A robot's shoulder has a cast cheek on its right side. A motor's tail and a moving cable loop stand out of it, and this part encloses them. The datum is the motor's axis on the cheek's outer face; X is forward, Z up.

- The motor's tail is 54 mm in diameter and stands out 33.5 mm; the cable loop needs 30 mm.
- The cheek's edge has an 82 mm radius round the axis. It narrows to X = -92 to 43 at Z = -108, and ends at Z = -167.
- M4 threads lie on a 65 mm radius at -28°, 17°, 62°, 107°, 152° and 197° from X, and at (28, -86), (-76, -86), (15, -157) and (-75, -157).
- Provide two M4 threads, 30 mm apart and level, round (-22, -112), for light accessories.
- The surface should continue the shoulder's curves.
- It must come off for cable work. 150 a year.

A deep, doubly curved shell in small numbers is a case for printing. PA12 powder follows the shoulder's curves without a mould, and paint matches it to the casting.

The shell is 3 mm thick and bulges to 47 mm from the cheek. Over the middle of the motor's tail that leaves about 10 mm, and the cable loop can move beside it.

Ten screws hold it. Long ones right through the bulge would leave their heads on a sloping skin. Instead each screw has a flat seat on a 17 mm boss that stands on the cheek, so tightening it doesn't bend the shell. The seats are 33 mm up round the motor, 18 mm at the neck and 9 mm at the foot. Recesses 12 mm wide run from them out to the edge, so washers and driver go straight in.

For accessories there is an oval pad, 52 × 28 mm, thick enough for two brass M4 inserts in holes 9 mm deep.

The model, in CadQuery:

```python
"""Shoulder cover, drawn where it sits on the robot: the brief's datum is at (30, -81, 440), with X forward and Z up, and the cover stands out toward -Y."""

import math
import cadquery as cq

J2_FORWARD, J2_HEIGHT = 30, 440
DRAFT = math.tan(math.radians(1))
COVER_WALL = 3
CLEARANCE = {3: 3.4, 4: 4.5, 5: 5.5, 6: 6.6, 8: 9}
INSERT = (5, 8)  # M4 heat-set insert: diameter, length
LOBE_CROWN = (87.5, 17.5, 122)
SHOULDER_ROWS = [(246, 106, 106, 106, 0), (288, 106, 106, 106, 0), (320, 109, 108, 113, 0), (355, 115, 113, 146, 11), (395, 123, 120, 195, 30),
                 (440, 128, 124, 240, 32), (490, 127, 121, 250, 30), (530, 119, 114, 250, 30)]  # height, to the right, to the left, half length, middle
SHOULDER_NECK = [(-104, 332, -42), (-125, 276, 12), (-125, 240, 12), (135, 240, 12), (135, 276, 12), (115, 332, -42)]
SHOULDER_GAP = 63
CHEEK_FOOT, CHEEK_OUT = 273, 81
COVER_SCREW_R, COVER_SCREW_SEAT = 65, 114
COVER_LOW_SCREWS = [(58, 354, 99), (-46, 354, 99), (45, 283, 90), (-45, 283, 90)]  # x, z, seat
PAD, PAD_AT, PAD_FACE, PAD_HOLES = (52, 28), (8, 328), 122, 30


def side(y):
    """The plane across the arm at y; its sketches are drawn in X and Z."""
    return cq.Workplane("XZ", origin=(0, y, 0))


def polar(r, angle):
    return r * math.cos(math.radians(angle)), r * math.sin(math.radians(angle))


def contour(circles, y, inset=0.0):
    """The outline at y that runs anticlockwise round circles (x, z, r) in arcs and tangents; a negative r is a hollow."""
    circles = [(cq.Vector(x, y, z), r - inset) for x, z, r in circles]
    pairs = list(zip(circles, circles[1:] + circles[:1]))
    normals = [math.atan2((b - a).z, (b - a).x) - math.acos((r - s) / (b - a).Length) for (a, r), (b, s) in pairs]
    edges = []
    for ((a, r), (b, s)), before, after in zip(pairs, normals[-1:] + normals, normals):
        sweep = (after - before) % math.tau if r > 0 else -((before - after) % math.tau)
        ways = [cq.Vector(math.cos(t), 0, math.sin(t)) for t in (before, before + sweep / 2, after)]
        edges += [cq.Edge.makeThreePointArc(*(a + w * r for w in ways)), cq.Edge.makeLine(a + ways[2] * r, b + ways[2] * s)]
    return cq.Wire.assembleEdges(edges)


def eased(rows, count):
    """Rows at even steps of their first column, on curves that pass through the given ones without overshoot."""
    rates = [[(v - u) / (b[0] - a[0]) for u, v in zip(a, b)] for a, b in zip(rows, rows[1:])]
    slopes = [rates[0], *([2 * p * q / (p + q) if p * q > 0 else 0 for p, q in zip(a, b)] for a, b in zip(rates, rates[1:])), rates[-1]]
    out = []
    for i in range(count):
        s = rows[0][0] + (rows[-1][0] - rows[0][0]) * i / (count - 1)
        k = max(j for j in range(len(rows) - 1) if rows[j][0] <= s)
        h = rows[k + 1][0] - rows[k][0]
        t = (s - rows[k][0]) / h
        out.append([(1 + 2 * t) * (1 - t) ** 2 * a + t * (1 - t) ** 2 * h * p + t * t * (3 - 2 * t) * b + t * t * (t - 1) * h * q
                    for a, b, p, q in zip(rows[k], rows[k + 1], slopes[k], slopes[k + 1])])
    return out


def block(x0, x1, y0, y1, z0, z1):
    return cq.Workplane("XY").box(x1 - x0, y1 - y0, z1 - z0, centered=False).translate((x0, y0, z0))


def holes(spots, y, d, depth):
    """Cutters for plain holes, from y outward to a depth."""
    return side(y).pushPoints(spots).circle(d / 2).extrude(depth)


J2_AT = (J2_FORWARD, J2_HEIGHT)
PAD_INSERTS = [(PAD_AT[0] + s * PAD_HOLES / 2, PAD_AT[1]) for s in (1, -1)]
COVER_SCREWS = [(J2_FORWARD + x, J2_HEIGHT + z, COVER_SCREW_SEAT) for x, z in (polar(COVER_SCREW_R, -28 + 45 * k) for k in range(6))] + COVER_LOW_SCREWS
SCREW_SPOTS = [(x, z) for x, z, seat in COVER_SCREWS]


def shoulder_side(y, wall):
    """Side view of the shoulder at y: the lobe, the hollows of the neck, and corners that lie outside the skirt."""
    radius, fall, reach = LOBE_CROWN
    draft = (abs(y) - SHOULDER_GAP) * DRAFT
    return contour([(*J2_AT, radius - fall * (abs(y) / reach) ** 3), *((x, z, r - draft) for x, z, r in SHOULDER_NECK)], y, wall)


def shoulder_form(wall=0.0):
    """Shoulder, cheek and cover as one body, or what lies a wall inside it."""
    circle = cq.Wire.makeCircle(1, cq.Vector(0, 0, 0), cq.Vector(0, 0, 1))
    sections = []
    for z, right, left, half, middle in eased(SHOULDER_ROWS, 22):
        sections.append(circle.transformGeometry(cq.Matrix([
            [half - wall, 0, 0, middle],
            [0, (left + right) / 2 - wall, 0, (left - right) / 2],
            [0, 0, 1, z],
            [0, 0, 0, 1],
        ])))
    profile = cq.Solid.makeLoft([shoulder_side(y, wall) for y in range(-140, 141, 20)])
    return cq.Workplane(obj=cq.Solid.makeLoft(sections)).intersect(cq.Workplane(obj=profile))


def scallops(r, under):
    """The notches that run outward from the shoulder cover's screws, to a depth under their seats."""
    notches = []
    for x, z, seat in COVER_SCREWS:
        if z > 380:
            out = cq.Vector(x - J2_FORWARD, 0, z - J2_HEIGHT).normalized()
        elif z > 300:
            out = cq.Vector(math.copysign(1, x), 0, 0)
        else:
            out = cq.Vector(0, 0, -1)
        outline = contour([(x, z, r), (x + 20 * out.x, z + 20 * out.z, r)], -150)
        notches.append(cq.Solid.extrudeLinear(outline, [], cq.Vector(0, under - seat + 150, 0)))
    return cq.Workplane("XY").newObject(notches)


bounds = block(-150, 150, -160, -CHEEK_OUT, CHEEK_FOOT + 0.3, 600)
room = (
    shoulder_form(COVER_WALL)
    .cut(block(-150, 150, -160, 160, 200, CHEEK_FOOT + COVER_WALL))
    .cut(holes(SCREW_SPOTS, -70, 17, 80))
    .cut(scallops(8.3, COVER_WALL))
)
pad = side(-100).center(*PAD_AT).ellipse(PAD[0] / 2, PAD[1] / 2).extrude(PAD_FACE - 100)
cover = (
    shoulder_form()
    .intersect(bounds)
    .union(pad)
    .cut(room)
    .cut(holes(PAD_INSERTS, -PAD_FACE, INSERT[0], -(INSERT[1] + 1)))
    .cut(scallops(6, 0))
    .cut(holes(SCREW_SPOTS, -CHEEK_OUT, CLEARANCE[4], 40))
)

result = cover
```
